Two of these guide one end each of a plotter's travelling bridge, so 4,000 are made a year. From the rail's centre, the bridge's truck has four 90° V-wheels, 15.2 mm across with a 5.8 mm flat tip, on axles 15.85 mm above and below and 52 mm apart; it travels 220 mm and may pull up with as much as 50 N when someone lifts the machine near this end. A 6 mm belt runs along the top under 5 mm wide rollers that reach down to 7.25 mm above the centre, and is pinched at each end by a 10 mm long M4 nut for a size 6 slot, while the inner side, 10 mm from the centre, lies on a sheet flange with three M3 rivet nuts at 0 and ±120 mm, whose 6 mm heads stand 0.5 mm proud toward the rail, and dowel holes for 3 mm pins at ±105 mm.

Wheels above and below, a belt on top, screw heads outside and the rivet nuts' heads inside call for grooves on all four faces. Standard 20 x 20 V-slot in 6063-T6 has them: 90° flanks for the wheels, and a 6.4 mm throat that admits belt and rollers. It is sawn from stock, so the work left is drilling.

The length follows from the travel: 220 + 52 for the axles + 2 x 10 for the belt nuts + 2 x 4 from axle to wheel contact = 300 mm.

Three 3.4 mm holes run from slot floor to slot floor. The screws go in from outside and their heads sink into the outer slot. Two holes reamed to 2.98 mm hold pressed 3 mm dowels, which set the rail while the screws only clamp. All five are made in one jig, then the rail is anodised black.

CAD program (FreeCAD, mm):

```python
"""End rail. The origin is its centre; its length runs along z, its top and bottom look toward x and -x, and the holes run along y."""

import FreeCAD as App
import Part
from FreeCAD import Vector

BED_W = 300
CLEAR = {3: 3.4, 4: 4.5, 5: 5.5}
DOWEL_HOLE = 2.98
PROFILE, PROFILE_R, CORE_HOLE = 20, 1.5, 4.2
SLOT_MOUTH, SLOT_THROAT, SLOT_LIP, SLOT_W, SLOT_FLOOR, SLOT_DEPTH = 9.2, 6.4, 1.8, 11, 6.3, 5.8
RAIL_L = BED_W
RAIL_SCREWS = (-120, 0, 120)
RAIL_PINS = (-105, 105)


def slot_corners():
    """One slot of the profile, opening toward +y."""
    top = PROFILE / 2
    half = [(SLOT_MOUTH / 2, top), (SLOT_THROAT / 2, top - (SLOT_MOUTH - SLOT_THROAT) / 2), (SLOT_THROAT / 2, top - SLOT_LIP), (SLOT_W / 2, top - SLOT_LIP),
            (SLOT_W / 2, top - SLOT_DEPTH + (SLOT_W - SLOT_FLOOR) / 2), (SLOT_FLOOR / 2, top - SLOT_DEPTH)]
    return [(-x, y) for x, y in half] + half[::-1]


rail = Part.makeBox(PROFILE, PROFILE, RAIL_L, Vector(-PROFILE / 2, -PROFILE / 2, -RAIL_L / 2))
rail = rail.makeFillet(PROFILE_R, [e for e in rail.Edges if abs(e.CenterOfMass.z) < 0.001])

points = [Vector(x, y, -RAIL_L / 2) for x, y in slot_corners()]
slot = Part.Face(Part.makePolygon(points + points[:1])).extrude(Vector(0, 0, RAIL_L))
for i in range(4):
    rail = rail.cut(slot.rotated(Vector(0, 0, 0), Vector(0, 0, 1), 90 * i))
rail = rail.cut(Part.makeCylinder(CORE_HOLE / 2, RAIL_L, Vector(0, 0, -RAIL_L / 2)))

for places, d in ((RAIL_SCREWS, CLEAR[3]), (RAIL_PINS, DOWEL_HOLE)):
    for z in places:
        rail = rail.cut(Part.makeCylinder(d / 2, PROFILE, Vector(0, -PROFILE / 2, z), Vector(0, 1, 0)))

result = rail.removeSplitter()
Part.show(result)
```
